The base beams of our gantry are steel tubes, open at the ends. We need a closure that keeps chips and dust out for the life of the machine.

The opening is 180 x 80 mm with 5 mm corner radii, measured from the tube's centre line. Nothing may stand out beyond the tube's end face, because fitters set the beams by it. The closure goes on before the beam is stress-relieved at 600 °C, and it is painted with the beam. The tube is vented elsewhere, so no pressure builds up behind it, and it carries no working load. Three go into each machine, 300 a year.

The 600 °C furnace rules out a plastic plug, so this is a plate of the tube's own S235, welded in.

It sits inside the opening, flush with the tube's end. A plate laid over the end would stand out by its own thickness. At 179.6 x 79.6 mm it leaves 0.2 mm all round in a tube of nominal size, which lets it drop in by hand and still keeps the joint tight enough to weld. The 5 mm corners follow the tube's inner radius, so the gap stays under 0.3 mm there too.

Rolled tube is not that true. Its sides may be out by about 1%, which is 2 mm on the 200 mm side, and its corner radii vary too. A tube that is 2 mm narrow has an opening of 178 mm, and the nominal plate is 1.6 mm too wide for it. So the plates are cut to the tubes, and ordered only once these have come. The openings of the batch are measured, and the smallest width, the smallest height and the roundest corner go into the program, which draws the plate 0.4 mm smaller each way. A tube 1 mm wider than the smallest then has a gap of 0.7 mm on each side, which the weld still fills. Until a batch is measured the program holds the nominal opening, and no plates are cut from that.

The plate is 5 mm thick. The weld runs round the edge and is ground flush, which leaves the end face flat for setting. With no holes and no bends, a laser cuts the whole part in one pass, and either side can face out.

CAD program (build123d, mm):

```python
"""Base end plate."""

from typing import NamedTuple
from build123d import *

class Beam(NamedTuple):
    length: float
    width: float
    height: float
    gauge: float
    rail_l: float
    rack_l: float
    stop_x: float
    stop_y: float
    dog_y: float
    lift_in: float
    tail: float  # further length at the +x end
    notches: tuple  # how deep the stops enter the two ends of the plate that rides on the beam
    eyes: tuple  # how far inside these ends the limit sensors look down


TAB_EYE = 12
BASE = Beam(length=1045, width=200, height=100, gauge=136, rail_l=1016, rack_l=1000, stop_x=513, stop_y=0, dog_y=-35, lift_in=55,
            tail=35, notches=(44, 16), eyes=(11, -TAB_EYE))  # tail and notches give the braking way
WALL, CORNER = 10, 15
END_T, END_GAP = 5, 0.2  # a plate is let into each end of a tube, welded round and ground flush
# Nominal opening. Before plates are cut, enter the smallest width and height and the roundest corner measured in the batch of tubes
OPENING_W, OPENING_H, OPENING_R = BASE.width - 2 * WALL, BASE.height - 2 * WALL, CORNER - WALL

with BuildPart() as plate:
    with BuildSketch():
        RectangleRounded(OPENING_W - 2 * END_GAP, OPENING_H - 2 * END_GAP, OPENING_R)
    extrude(amount=END_T)

result = plate.part
```
